Aramid yarn from a fibre cord has to be clamped on a brass post so that it holds a 44 N pull. Your part does the clamping.

Distances run back from the plug body's rear face, where the part may begin. The post is 3.0 mm across and ends at 5 mm. It has two grooves, 0.8 wide and 2.7 across, starting at 1.3 and 3.0 mm. The yarn is spread over it. The cord's jacket, 2.8 mm across, follows behind the post; the fibre inside must not be squeezed. A thin shrink tube will join the part's rear to the jacket, and a rubber boot with a 3.2 mm bore stretches over everything.

It is threaded on the cord first and closed at assembly. Plan for 800,000 a year, lead-free.

This must deform easily and then stay put, so I use half-hard 3003 aluminium tube, 3.6 mm outside with a 0.2 mm wall, cut to length. Its 3.2 mm bore passes over the jacket, and over the post with the yarn on it.

Crimping brings it down to 3.4 mm outside, plus twice the thickness of the yarn under it, which the boot can stretch over. Two beads are pressed into the post's grooves, so the yarn is bent round four edges as well as squeezed; a plain cylinder would rely on friction alone.

The crimped sleeve is 8 mm long. Its first 5 mm cover the post. Behind that it narrows to the jacket's 2.8 mm and only lies round it, so the fibre isn't pinched. That tail gives the shrink tube a seat, and the tube holds the jacket.

The part in CadQuery (millimetres):

```python
"""Crimp sleeve. X runs back from the plug's nose; the plug body's rear face is at 19.
As crimped: beaded into the post's grooves over the yarn, whose thickness is left out. Its tail only lies round the jacket, which the shrink tube holds."""

import cadquery as cq

REAR_END = 19
POST_D = 3
POST_END = 24
GRIPS = (20.3, 22)
GROOVE_W = 0.8
GROOVE_D = 2.7
SLEEVE_END = 27
SLEEVE_WALL = 0.2
LEG_D = 2.8


def turned(outline):
    """A solid of revolution about X, from (x, diameter) points."""
    return (
        cq.Workplane("XY")
        .polyline([(x, d / 2) for x, d in outline])
        .close()
        .revolve(360, (0, 0, 0), (1, 0, 0))
    )


def thin_tube(bore, wall):
    return turned(bore + [(x, d + 2 * wall) for x, d in bore[::-1]])


beads = [p for x in GRIPS for p in ((x, POST_D), (x + 0.25, GROOVE_D), (x + GROOVE_W - 0.25, GROOVE_D), (x + GROOVE_W, POST_D))]

result = thin_tube([(REAR_END, POST_D), *beads, (POST_END, POST_D), (POST_END + 0.5, LEG_D), (SLEEVE_END, LEG_D)], SLEEVE_WALL)
```
